This part sets the preload of a steering bearing pair, and we use four a robot, 400 a year. Two 32005 taper roller bearings sit back to back on a 25 mm shaft. Their outer rings rest on both sides of a housing shoulder 12 mm wide with a 41 mm bore. Your part stands on the shaft between the inner rings, whose facing ends are about 30 mm across; the roller cages begin at about 34. A nut above draws the inner rings together with up to 10 kN. Bearings and housings vary by some hundredths, and the pair must end up with a light preload each time. It runs in grease behind a seal.

The length decides everything here: too long leaves play, too short overloads the rollers. So it is a plain ring, made as a blank 13 mm long, and its face is trimmed to suit each pair of bearings. Turning from tube suits that, as the last face can be cut once the bearings are measured. The nominal finished length is 12 mm, like the housing's shoulder, but a ring made to it has nothing to trim, and is too short for any pair that needs a few hundredths more. So the blank has 1 mm to spare, and is faced down to the length that its pair needs. The end to be faced is left square, as the cut would take its chamfers off; they are turned afterwards, 0.5 mm at the bore and 0.3 mm outside like those of the other end.

The bore is 25.2, which slides over the shaft without steering the rings. The outside is 31, so it covers the rings' ends and stays clear of the cages. Outside the 0.5 mm bore chamfer about 170 mm² bears, and 10 kN gives 10,000 / 170 = 59 MPa. C45 steel takes that without setting. Blackening adds next to nothing to the trimmed length.

The part in CadQuery (millimetres):

```python
"""Steering spacer."""

import math
import cadquery as cq

STEER_BEARING_Z = (1, 28)
STEER_BEARING_W = 15
STEER_GAP = (STEER_BEARING_Z[0] + STEER_BEARING_W, STEER_BEARING_Z[1])
STEER_SPACER_STOCK = 1  # the blank's spare length over the nominal gap
STEER_SPACER = [(12.6, STEER_GAP[0], 0.5), (15.5, STEER_GAP[0], 0.3), (15.5, STEER_GAP[1] + STEER_SPACER_STOCK), (12.6, STEER_GAP[1] + STEER_SPACER_STOCK)]  # the square end is faced to suit, so that the bearing nut leaves a light preload, and then chamfered like the other


def chamfered(profile):
    """The corners of a turned profile of (r, z) or (r, z, chamfer)."""
    corners = []
    for before, p, after in zip(profile[-1:] + profile, profile, profile[1:] + profile[:1]):
        for q in (before, after) if len(p) > 2 else (None,):
            f = p[2] / math.dist(p[:2], q[:2]) if q else 0
            corners.append((p[0] + (q[0] - p[0]) * f, p[1] + (q[1] - p[1]) * f) if q else p)
    return corners


spacer = (
    cq.Workplane("XZ")
    .polyline(chamfered(STEER_SPACER))
    .close()
    .revolve(360, (0, 0, 0), (0, 1, 0))
)

result = spacer
```
